We need the piece that carries the lift drive's upright bracket behind the head of a take-out robot. Measure x backward from the front of the 15 mm head plate, y across, and z up. A 15 mm nose plate stands right behind the head plate, with its top edge at z −74 and M6 threads in it at x 22.5, y −40, 0 and 40. The bracket is 12 mm thick, centred on y −59, and stands with its lower edge at z −62; it has M6 threads in that edge at x 60 and 100. Its front edge stands against the back of the head plate, where three more M6 screws hold it at z −48, 48 and 88.

The drive puts up to 64 N m on the bracket about y, and its 9 kg hang about 150 mm to the bracket's +y side. An idler of 84 mm diameter and 36 wide turns at x −10, z −68, centred on y −95. The robot's beam passes below, with its top at z −84. 300 a year.

The gap between the nose plate's edge and the bracket is 12 mm, so a flat 12 mm plate fills it with no bends or welds. It is an S235 laser blank, 107 x 190 mm, with its five holes cut on the mill.

Three M6 screws go down into the nose plate, spread over 80 mm across. That spread resists the motor hanging to one side. Its weight acts at y −59 + 150 = 91, so about the middle screw it is about 9 x 9.8 x 0.091 = 8 N m. The bracket's three screws in the head plate can take the drive's whole 64 N m: over their spread of 136 mm that is about 64 / 0.136 = 470 N. Two more go up into the bracket, 40 mm apart. Their heads are 6 mm high and hang in the 10 mm above the beam, so they need no counterbores. They go in before the shelf is set on the nose plate, since a 25 mm screw can't enter through that gap.

The idler reaches back to x 32, right at the shelf's height. A notch 42 mm wide and open to the front runs back to x 36. It leaves 4 mm behind the idler and 3 mm on each side.

CAD program (build123d, mm):

```python
"""Head shelf."""

import math
from collections import defaultdict
from build123d import *

Z = Vector(0, 0, 1)
CUT = Mode.SUBTRACT
PITCH = {3: 0.5, 4: 0.7, 5: 0.8, 6: 1, 8: 1.25, 10: 1.5, 12: 1.75}
CLEARANCE = {3: 3.4, 4: 4.5, 5: 5.5, 6: 6.6, 8: 9, 10: 11}
COUNTERBORE = {5: 10, 6: 11, 8: 14}
CLINCH_HOLE = 5.4
BLOCK_25_H = 36
SHEET = 2
PEDESTAL_H = 365
BEAM_H = 150
BEAM = Pos(0, 0, PEDESTAL_H + BEAM_H)
SEAT_DEPTH = 0.5
DECK_T = 25
CARRIAGE = BEAM * Pos(0, 0, BLOCK_25_H + DECK_T - SEAT_DEPTH)
ARM_Y = 30
CROSS_X = (-220, 1202)
CROSS = CARRIAGE * Pos(0, ARM_Y, BLOCK_25_H)
HEAD_T, NOSE_T, HEAD_RISE = 15, 15, 192
HEAD = CROSS * Pos(CROSS_X[0] - NOSE_T - HEAD_T, 0, HEAD_RISE)
HEAD_Y = (-125, 155)
NOSE_TOP = -74
BELT_Y = -95
WINDOW_W = 42
SHELF_NOTCH_X = 36
BRACE_Y = (-65, -53)  # the bracket's two faces
SHELF_T, SHELF_X, SHELF_Y_END = 12, 122, 65


def at(point, up=Z, along=None):
    """A place whose z points up and whose x points along."""
    return Plane(origin=point, x_dir=along, z_dir=up).location


def about(size, middle=0):
    return middle - size / 2, middle + size / 2


SCREW_PLACES, NUT_PLACES = defaultdict(list), defaultdict(list)


def numbered(register, piece, places):
    register[piece] += places
    return [f"{piece}-{len(register[piece]) - k}" for k in reversed(range(len(places)))]


class Screws:
    """Like screws that do one job: what they clamp (grip), the way their heads point, and where these bear on each datum."""

    def __init__(self, kind, d, length, grip, out, points, *datums, nut=None):
        self.d, self.length, self.grip, self.nut = d, length, grip, nut
        self.places = [datum * at(point, out) for datum in datums for point in points]
        self.names = numbered(SCREW_PLACES, f"{kind} screw M{d}x{length}", self.places)
        self.nuts = numbered(NUT_PLACES, f"{nut} nut M{d}", [place * at((0, 0, -grip), -Z) for place in self.places]) if nut else []

    def bore(self, datum, d, start, end):
        with Locations(*(datum.inverse() * place * Pos(0, 0, -(start + end) / 2) for place in self.places)):
            Cylinder(d / 2, end - start, mode=CUT)

    def clear(self, datum, sunk=0):
        """Clearance holes, counterbored where the heads are sunk."""
        self.bore(datum, CLEARANCE[self.d], 0, self.grip)
        if sunk:
            self.bore(datum, COUNTERBORE[self.d], -sunk, 0)

    def clinch(self, datum):
        self.bore(datum, CLINCH_HOLE, self.grip - SHEET, self.grip)

    def tap(self, datum, through=0, adjust=0):
        """Tapped holes: through a wall of that thickness, or blind with room under the screw, for its adjustment, and under the tap."""
        pitch = PITCH[self.d]
        end = self.grip + through if through else math.ceil(self.length + adjust + 2 * pitch)
        self.bore(datum, self.d, self.grip, end)
        if not through:
            self.bore(datum, round(self.d - pitch, 1), end, math.ceil(end + 2 * pitch))


BRACE_MID = sum(BRACE_Y) / 2
SHELF_SCREWS = Screws("Cap", 6, 25, SHELF_T, Z, [(HEAD_T + NOSE_T / 2, y, NOSE_TOP + SHELF_T) for y in (-40, 0, 40)], HEAD)
DRIVE_FOOT_SCREWS = Screws("Cap", 6, 25, SHELF_T, -Z, [(x, BRACE_MID, NOSE_TOP) for x in (60, 100)], HEAD)


def block(x, y, z, mode=Mode.ADD):
    with Locations(tuple(sum(span) / 2 for span in (x, y, z))):
        Box(*(abs(span[1] - span[0]) for span in (x, y, z)), mode=mode)


with BuildPart() as shelf:
    block((HEAD_T, SHELF_X), (HEAD_Y[0], SHELF_Y_END), (NOSE_TOP, NOSE_TOP + SHELF_T))
    block((HEAD_T, SHELF_NOTCH_X), about(WINDOW_W, BELT_Y), (NOSE_TOP, NOSE_TOP + SHELF_T), CUT)
    fillet(shelf.edges().filter_by(Axis.Z), 2)
    for screws in (SHELF_SCREWS, DRIVE_FOOT_SCREWS):
        screws.clear(HEAD)

result = shelf.part
```
